- Lower plate of a two-level pallet that a robot carries and sets down at stations. Datum: its centre, x lengthwise.
- Below: the robot's 740 mm round pad, and two locating bushes of 50 mm at x ±204.
- Above: 60 mm square steel posts at (-268, ±252), (376, ±252) and (376, -20), a box tube between the first two, and a tag holder at x 512.
- M8 screws: ball brackets, pairs 48 apart at x -279, -14, 251, y -385; rest block, 80 apart at (-147, -397); locating block, 64 x 48 about (114, -326); both blocks again, turned half round; key block at (52, -353), (52, -273), (144, -273).
- Station pads hang beside the plate from y ±417, centred at ±451, over a 361 mm length.
- The posts bring 7.65 kN.
- It must turn inside a 1.3 m circle.
- Indoors; 300 a year.

The hard case is the station, where the load hangs between pads 902 mm apart. With the posts equally loaded, the moment near the middle is 3.86 kN x 431 mm - 3.06 kN x 232 mm = 0.95 kN m. A strip only as wide as the pads, 361 mm, of 15.88 mm plate sees 63 MPa. That is far below the yield of S235, even with the plate's own weight. The thickness also gives the M8 screws 14 mm of thread, so no nuts are needed underneath, where the robot's pad lies.

The outline is 1,080 x 830 mm, which keeps 2 mm from the station pads. Square corners would sweep 1,362 mm; clipped by about 200 mm they sweep 1,165.

One laser program cuts the outline and openings, and the 21 screw holes are tapped. Holes of 16 mm vent the posts and the box tube. Outline and bush seats are chamfered 0.3 mm on both faces.

The model, in build123d:

```python
"""Pallet plate."""

from build123d import *

def grid(dx, dy, x=0, y=0):
    """Two or four points, dx and dy apart, about x, y."""
    return sorted({(x + i * dx / 2, y + j * dy / 2) for i in (-1, 1) for j in (-1, 1)})


def level(points, z):
    return [(x, y, z) for x, y in points]


def about(centre, points):
    return [(centre[0] + x, centre[1] + y) for x, y in points]


T16 = 15.88
EDGE_BREAK = 0.3  # on the outline and the bush seats
DECK_PINS = grid(408, 0)
PALLET_EDGE = [(338, -415, 40), (540, -223, 20), (540, 223, 20), (338, 415, 40)]
POST = 60
POST_X = (-268, 376)
POST_Y = 252
PALLET_BUSH = 50
BALL_X = (-279, -14, 251)
BALL_SCREWS = grid(48, 0, 0, -385)
DOCK_W = 100
REST_X = -147
REST_SCREWS = grid(80, 0, 0, -397)
LOCATOR_X = 114
LOCATOR_END = -285
LOCATOR_SCREWS = grid(64, 48, 0, -326)
KEY_SCREWS = [(-12, -68), (-12, 12), (80, 12)]
KEY_AT = (LOCATOR_X - DOCK_W / 2, LOCATOR_END)
UP = (Align.CENTER, Align.CENTER, Align.MIN)
Z = Vector(0, 0, 1)
CUT = Mode.SUBTRACT


def bosses(points, d, length, way=Z, mode=Mode.ADD):
    with Locations(*[Plane(origin=p, z_dir=way) for p in points]):
        Cylinder(d / 2, length, align=UP, mode=mode)


def holes(points, d, depth, way=-Z):
    bosses(points, d, depth, way, CUT)


def outline(*corners):
    """A face through corners (x, y) or (x, y, radius)."""
    points = [c[:2] for c in corners]
    if sum(a[0] * b[1] - a[1] * b[0] for a, b in zip(points, points[1:] + points[:1])) < 0:
        points.reverse()
    with BuildSketch(mode=Mode.PRIVATE) as sketch:
        Polygon(*points, align=None)
        for x, y, r in (c for c in corners if len(c) == 3):
            fillet(sketch.vertices().sort_by_distance((x, y, 0))[0], r)
    return sketch.sketch


def both_sides(*corners):
    """The corners of the half at +x, and their mirror images."""
    return [*corners, *[(-c[0], *c[1:]) for c in reversed(corners)]]


def slab(face, thickness, z=0, mode=Mode.ADD):
    extrude(Pos(0, 0, z) * face, thickness, dir=Z, mode=mode)


def broken_edges():
    """Breaks a plate's outline and the openings so far, on both faces."""
    low, *_, high = edges().group_by(Axis.Z)
    chamfer(low + high, EDGE_BREAK)


def drilled(points, d, thickness):
    holes(level(points, thickness), d, thickness)


def both_edges(x, points):
    """Points of a docking block at x, and of its twin on the far edge."""
    return [(side * (x + u), side * v) for side in (1, -1) for u, v in points]


PALLET_SCREWS = [*[s for x in BALL_X for s in about((x, 0), BALL_SCREWS)], *both_edges(REST_X, REST_SCREWS), *both_edges(LOCATOR_X, LOCATOR_SCREWS), *about(KEY_AT, KEY_SCREWS)]
POSTS = [(POST_X[0], -POST_Y), (POST_X[0], POST_Y), (POST_X[1], -POST_Y), (POST_X[1], -POST / 3), (POST_X[1], POST_Y)]

with BuildPart() as p:
    slab(outline(*both_sides(*PALLET_EDGE)), T16)
    drilled(DECK_PINS, PALLET_BUSH, T16)
    broken_edges()
    drilled(PALLET_SCREWS, 8, T16)
    drilled([*POSTS, (POST_X[0], 0)], 16, T16)  # vents

result = p.part
```
